Design the open housing of a gearbox that drives a floor brush. The datum is the brush axis at the housing's inner face: x forward, y up, z outward. On a line rising 20 degrees forward lie two 2 mm gear pins at 19.2 and 33.6 mm and the motor at 47.6 mm, with a 10 mm nose and M2.5 holes 16 mm apart. The acetal output gear has a 12 mm stub that runs through the inner face; the gears' tip radii are 9.2, 11.2 and 11.4 mm from the output on, and they need the depth from z = 2 to 12.8, where a flat cover follows. The housing stands on two bosses with 1.7 mm pilot holes, level with the brush axis, at x = -17 and 64, z = 5.7. A wheel housing begins at z = 17.4. A jam puts 48 N on the nearer pin, with its gear centred at z = 10. Dust is everywhere. 30,000 a year.

The housing is also a bearing, because the output gear's 12 mm stub runs in its wall. PA6 wears well against acetal and takes the heat of the motor bolted to it, so I mould the case in that.

Its outline is a tapered oblong, 11.8 mm in radius at the brush and 16 at the motor, with a 1.7 mm wall. That leaves about 0.5 mm beside the middle gear. The floor is 2 mm thick. Each pin stands in a blind hole 1 mm deep, so no dust enters there. In a jam the case takes about a third of the 48 N, 15 N; the cover holds the rest. A chamfer on the hole would take 0.4 mm of the depth and the pin's own takes about 0.35, so only 2 x 0.25 mm would bear, at 30 MPa. Moist PA6 yields near 45 MPa, and lower when the motor warms it, so the hole has no chamfer: the pin's own leads it in, and 2 x 0.65 mm bears, at 12 MPa.

Two feet, 2.2 mm thick, reach out to the bosses. Their screw holes are slots open toward the motor side, so that they draw along the gear axes with everything else and the mould needs no slide. Three lugs take the cover's screws. The two beside the motor stand 0.6 mm into the case and the one at the brush 0.1 mm. With the outside's draft their inner sides would lean in toward the open side, by 0.11 mm beside the motor and 0.04 mm at the brush, and catch on the core. So those sides lean 0.6 degrees the other way, and the lugs draw with everything else.

The model, in FreeCAD:

```python
"""Roller gear case."""

import math
import FreeCAD as App
import Part
from FreeCAD import Vector

DRAFT = 0.6
SMALL_BOSS, SMALL_PILOT, SMALL_CLEAR = 5.2, 1.7, 2.5  # for thread-forming screws 2.2
ROLLER_X = -25
STAGE_1, STAGE_2 = (0.5, 12, 44), (0.6, 12, 48)
IDLER_TEETH = 36
ROLLER_TEETH = 28
ROLLER_TRAIN_ANGLE = 20
SPAN_1 = STAGE_1[0] * (STAGE_1[1] + STAGE_1[2]) / 2
IDLER_AT = STAGE_2[0] * (IDLER_TEETH + ROLLER_TEETH) / 2
FIRST_AT = IDLER_AT + STAGE_2[0] * (IDLER_TEETH + STAGE_2[1]) / 2
MOTOR_AT = FIRST_AT + SPAN_1
CASE_FLOOR = 2
CASE_H = 12.8
ROLLER_PIN_Z = 1
PIN_HOLE = 2.05
GEAR_GATE_X = 5.5
GATE_RELIEF = 0.6
ROLLER_CAN = {"nose": 10, "thread": 2.5, "screw_r": 8}
ROLLER_CASE_Y, ROLLER_FEET = -84.3, [(ROLLER_X + dx, -90) for dx in (-17, 64)]


def polar(r, angle, x=0, y=0):
    return x + r * math.cos(math.radians(angle)), y + r * math.sin(math.radians(angle))


def lean(z0, z1, draft):
    return abs(z1 - z0) * math.tan(math.radians(draft))


def rectangle(x0, x1, y0, y1, z, inset=0.0):
    """The edges of a rectangle at height z, moved inward by inset."""
    x0, x1, y0, y1 = x0 + inset, x1 - inset, y0 + inset, y1 - inset
    points = [Vector(x0, y0, z), Vector(x1, y0, z), Vector(x1, y1, z), Vector(x0, y1, z)]
    return [Part.LineSegment(p, q).toShape() for p, q in zip(points, points[1:] + points[:1])]


def lozenge(a, b, z, inset=0.0):
    """The edges of a closed line round two circles (x, y, radius) at height z, moved inward by inset."""
    way = math.degrees(math.atan2(b[1] - a[1], b[0] - a[0]))
    side = math.degrees(math.acos((a[2] - b[2]) / math.hypot(b[0] - a[0], b[1] - a[1])))

    def on(circle, angle):
        return Vector(*polar(circle[2] - inset, way + angle, *circle[:2]), z)

    return [Part.LineSegment(on(a, -side), on(b, -side)).toShape(),
            Part.Arc(on(b, -side), on(b, 0), on(b, side)).toShape(),
            Part.LineSegment(on(b, side), on(a, side)).toShape(),
            Part.Arc(on(a, side), on(a, 180), on(a, -side)).toShape()]


def drafted(start, end):
    """The solid between two closed lines, given as edges that correspond one to one."""
    faces = [Part.Face(Part.Wire(start)), Part.Face(Part.Wire(end))]
    for a, b in zip(start, end):
        a0, a1 = [v.Point for v in a.Vertexes]
        b0, b1 = [v.Point for v in b.Vertexes]
        if isinstance(a.Curve, Part.Circle):
            sweep = math.degrees(a.LastParameter - a.FirstParameter)
            faces.append(Part.makeLine(a0, b0).revolve(a.Curve.Center, a.Curve.Axis, sweep))
        else:
            faces.append(Part.Face(Part.makePolygon([a0, a1, b1, b0, a0])))
    shell = Part.makeShell(faces)
    shell.sewShape()
    return Part.makeSolid(shell)


def prism(x0, x1, y0, y1, z0, z1, draft=DRAFT):
    return drafted(rectangle(x0, x1, y0, y1, z0), rectangle(x0, x1, y0, y1, z1, lean(z0, z1, draft)))


def oblong(a, b, z0, z1, draft=DRAFT, inset=0.0):
    if not draft:
        return Part.Face(Part.Wire(lozenge(a, b, z0, inset))).extrude(Vector(0, 0, z1 - z0))
    return drafted(lozenge(a, b, z0, inset), lozenge(a, b, z1, inset + lean(z0, z1, draft)))


def boss(x, y, z0, z1, d, draft=DRAFT):
    """Has the diameter d at z0 and narrows by the draft toward z1."""
    base = Vector(x, y, min(z0, z1))
    height = abs(z1 - z0)
    if not draft:
        return Part.makeCylinder(d / 2, height, base)
    r0, r1 = d / 2, d / 2 - lean(z0, z1, draft)
    if z1 < z0:
        r0, r1 = r1, r0
    return Part.makeCone(r0, r1, height, base)


def rod(x, y, z0, z1, d):
    return boss(x, y, z0, z1, d, 0)


def web(inner, outer, z0, z1):
    """The ring-shaped pocket between a gear's hub and its rim, open at z0."""
    return boss(0, 0, z0, z1, outer, 2).cut(boss(0, 0, z0, z1, inner, -2))


def motor_seat(x, y, can, angle=0):
    """Holes for a motor's nose and its two screws."""
    return [rod(x, y, -1, 3, can["nose"] + 0.2),
            *(rod(*polar(can["screw_r"], angle + a, x, y), -1, 3, can["thread"] + 0.2) for a in (90, 270))]


def pin_hole(x, y, mouth, end):
    """Has no chamfer, so that its whole depth can bear; the pin's own leads it in."""
    return rod(x, y, mouth, end, PIN_HOLE)


def gate_relief(x, y, z, way):
    """A ring-shaped pocket in the face z that a gear runs on, in which the vestige of its gate goes round free."""
    return web(2 * GEAR_GATE_X - 4, 2 * GEAR_GATE_X + 4, z, z + way * GATE_RELIEF).translated(Vector(x, y, 0))


ROLLER_LUGS = [polar(r, ROLLER_TRAIN_ANGLE + a) for r, a in ((12.6, 120), (44, 21), (44, -21))]
ROLLER_CASE_ENDS = (0, 0, 11.8), (*polar(MOTOR_AT, ROLLER_TRAIN_ANGLE), 16)
ROLLER_PINS = [polar(r, ROLLER_TRAIN_ANGLE) for r in (IDLER_AT, FIRST_AT)]

feet = [prism(x - ROLLER_X + near, x - ROLLER_X + far, 0, 2.2, CASE_H, 0.5, 0.52)
        for (x, _), (near, far) in zip(ROLLER_FEET, ((-4, 6), (-21, 4)))]
case = oblong(*ROLLER_CASE_ENDS, CASE_H, 0).fuse(feet).removeSplitter()

# inside the case the lugs narrow toward the open side, so that they draw from the core
inner_lugs = [boss(x, y, CASE_H + 1, 0, SMALL_BOSS, -DRAFT) for x, y in ROLLER_LUGS]
case = case.cut(oblong(*ROLLER_CASE_ENDS, CASE_H + 1, CASE_FLOOR, inset=1.7).cut(inner_lugs))
case = case.fuse([boss(x, y, CASE_H, 0, SMALL_BOSS) for x, y in ROLLER_LUGS]).removeSplitter()

holes = motor_seat(*ROLLER_CASE_ENDS[1][:2], ROLLER_CAN, ROLLER_TRAIN_ANGLE)
holes.append(rod(0, 0, -1, 3, 12.2))
holes += [pin_hole(x, y, CASE_FLOOR, ROLLER_PIN_Z) for x, y in ROLLER_PINS]
holes += [rod(x, y, CASE_H, CASE_H - 6, SMALL_PILOT) for x, y in ROLLER_LUGS]
holes.append(gate_relief(*ROLLER_PINS[1], CASE_FLOOR, -1))
# the slots in the feet are drawn flat, then turned so that they run along y and open downward
for x, y in ROLLER_FEET:
    slot = oblong((x - ROLLER_X, y - ROLLER_CASE_Y, SMALL_CLEAR / 2), (x - ROLLER_X, 5, SMALL_CLEAR / 2 + 0.2), -1, 3, 0)
    holes.append(slot.rotated(Vector(0, 0, 0), Vector(1, 0, 0), -90))

result = case.cut(holes).removeSplitter()
Part.show(result)
```
